Each of a machining centre's two sliding doors, about 30 kg, runs on two tracks, one low on the front wall and one high on a roof beam. Counted from the face that a track is fixed to, the door's two rollers, 26 mm in diameter and 550 mm apart, run from 4 to 16 mm out, and the door's skin begins at 20 mm, with a collar 14 mm in diameter between it and each roller; the door travels 590 mm, and a 20 mm long stop must fit into the low track beyond each end of the rollers' run. It has to be lifted in near its half-open position once the walls stand, yet must not jump out anywhere else; chips and coolant splash about, and 480 tracks are needed a year.

Rollers, travel and stops need 550 + 590 + 26 + 2 x 20 = 1206 mm, so the track is 1240 mm long. It is a channel of 2 mm DC01, cut by laser and bent, since a straight profile of this length needs no press tool.

The inside is 28 mm high, so a 26 mm roller has 2 mm of play. A close 0.3 mm would be too little: a door's two tracks lie 1153 mm apart in height, on a sheet wall and a beam that don't hold 0.3 mm, and a chip under a roller would jam it too. The floor ends in a lip that stands 5 mm above it and keeps the rollers from wandering out. The lip leaves 1.2 mm to the roller and 0.8 mm to the door's skin. It also leaves 1 mm to the rollers' collars, whose underside is 13 - 7 = 6 mm above the floor; a lip 6 mm high would rub on them. With 2 mm of play above, a roller still can't climb over it, as 5 - 2 = 3 mm of the lip stay in its way. The lip's leg is 7 mm high outside, which 2 mm sheet still takes in a die 10 mm wide.

To let the door in, the top has two gaps, 30 mm wide and 550 mm apart. Only near half open do both rollers stand under them. There the door rises 8 mm, which clears the lip by 3 mm.

The gaps lie evenly about the track's middle, so one part fits both doors, below and above.

CAD program (CadQuery, mm):

```python
"""Door track."""

import cadquery as cq

SHEET = 2
DOOR_Y = (22, 398)
ROLLER_D = 26
DOOR_ROLLER_X = (60, 610)
TRACK_X, TRACK_LIP = 625, 7  # a track's middle, and the lip that keeps the rollers in it and passes under their collars


def make_door_track():  # a half-open door is lifted in through two gaps in its top
    lips, low, high = DOOR_Y[0] - SHEET - 0.8, -ROLLER_D / 2 - SHEET, ROLLER_D / 2 + SHEET + 2  # 2 of play over the rollers
    inner, outer = SHEET, 2 * SHEET  # bend radii

    track = (
        cq.Workplane("YZ")
        .moveTo(lips - 5, high)
        .lineTo(outer, high)
        .tangentArcPoint((-outer, -outer))
        .lineTo(0, low + outer)
        .tangentArcPoint((outer, -outer))
        .lineTo(lips - outer, low)
        .tangentArcPoint((outer, outer))
        .lineTo(lips, low + TRACK_LIP)
        .lineTo(lips - SHEET, low + TRACK_LIP)
        .lineTo(lips - SHEET, low + outer)
        .tangentArcPoint((-inner, -inner))
        .lineTo(outer, low + SHEET)
        .tangentArcPoint((-inner, inner))
        .lineTo(SHEET, high - outer)
        .tangentArcPoint((inner, inner))
        .lineTo(lips - 5, high - SHEET)
        .close()
        .extrude(TRACK_X - 5, both=True)
    )

    middle = sum(DOOR_ROLLER_X) / 2
    gaps = (
        cq.Workplane("XY", origin=(0, 0, high - 3 * SHEET))
        .pushPoints([(x - middle, lips / 2) for x in DOOR_ROLLER_X])
        .rect(30, lips)
        .extrude(3 * SHEET)
    )
    return track.cut(gaps)


result = make_door_track()
```
